Anyone must be able to stop a robotic mower by pressing its top. This is the part the hand meets.

Heights are from the floor of a round recess in the deck:
- The recess is 58 mm across at its lip, and the deck round it is 7 to 11 mm high.
- A plastic stem, 11 mm across, comes up through the floor and ends at 4 mm. Its end is 2.8 mm thick, with a 3.9 mm hole that can be reached from below.
- Round the stem lies a guide flange, 26 mm across and 2 mm high.
- Pressed by a palm, everything moves down 3 mm and must touch neither floor nor flange. A switch below gives the return force.
- It must be seen at once and found by touch.
- Sun and rain; the colour must last.
- 3,000 a year.

Red ASA keeps its colour in the sun and needs no paint, so the cap is injection moulded in it.

At 44 mm across it offers a broad target and leaves 7 mm to the recess's lip all round. Its top stands 14 mm above the floor, at least 3 mm proud of the deck, so a hand finds it without looking. The rim hangs 5 mm above the floor; after the 3 mm stroke 2 mm remain.

The cap is a shell with walls of about 2.5 mm, which avoids the deep sink marks of a solid cap and clears the flange. A central boss, about 7 mm across, reaches 1 mm below the rim and sits on the stem's end. Its wall is 2.3 mm thick at the root, where 60% of the 2.4 mm top, or 1.4 mm, is the usual limit against sink marks. A shallow ring is therefore likely to show on the top; the screw needs that wall, and the ring does not hinder the button. Its cored hole is 7.6 mm deep, while a 3.5 × 9.5 mm screw enters by 9.5 − 2.8 = 6.7 mm, so the screw cannot push on the top. The upper edge is rounded by 3.5 mm for the hand.

CAD program (OpenSCAD, mm):

```openscad
// Stop cap. Its rim lies on z = 0, 5 mm above the recess's floor.

$fn = 180;
eps = 0.01;

STOP_D = 44;
STOP_H = 9;
STOP_BOSS = -1;
PILOT = 2.8;  // cored hole for a 3.5 mm thread-forming screw

r = STOP_D / 2;

function unit(v) = v / norm(v);

// The points of an arc of the given radius that rounds corner b between a and c.
function fillet(a, b, c, radius, steps = 24) =
    let (
        p = unit(a - b),
        q = unit(c - b),
        half = acos(p * q) / 2,
        centre = b + unit(p + q) * radius / sin(half),
        start = b + p * radius / tan(half) - centre,
        from = atan2(start[1], start[0]),
        sweep = sign(cross(q, p)) * (180 - 2 * half)
    )
    [for (i = [0:steps])
        let (angle = from + sweep * i / steps)
        centre + radius * [cos(angle), sin(angle)]];

// The points of an outline through (u, v) or (u, v, radius) corners.
function outline(corners) =
    let (
        n = len(corners),
        points = [for (c = corners) [c[0], c[1]]]
    )
    [for (i = [0:n - 1])
        each len(corners[i]) == 3
            ? fillet(points[(i + n - 1) % n], points[i], points[(i + 1) % n], corners[i][2])
            : [points[i]]];

// A solid about z, from (r, z) or (r, z, radius) corners.
module turned(corners) {
    rotate_extrude()
        polygon(outline(corners));
}

// A moulded blind hole, d across at half its depth, going up from its mouth.
module cored(d, mouth, floor_z, draft = 0.55) {
    depth = floor_z - mouth;
    translate([0, 0, mouth - eps])
        cylinder(
            h = depth + eps,
            r1 = d / 2 + (depth / 2 + eps) * tan(draft),
            r2 = d / 2 - depth / 2 * tan(draft)
        );
}

difference() {
    turned([
        [0, STOP_H],
        [r - 0.4, STOP_H - 0.6, 3.5],
        [r, 0],
        [r - 2.2, 0],
        [r - 2.6, STOP_H - 3, 1.2],
        [3.7, STOP_H - 2.5, 0.6],
        [3.55, STOP_BOSS],
        [0, STOP_BOSS]
    ]);
    cored(PILOT, STOP_BOSS, STOP_H - 2.4);
}
```
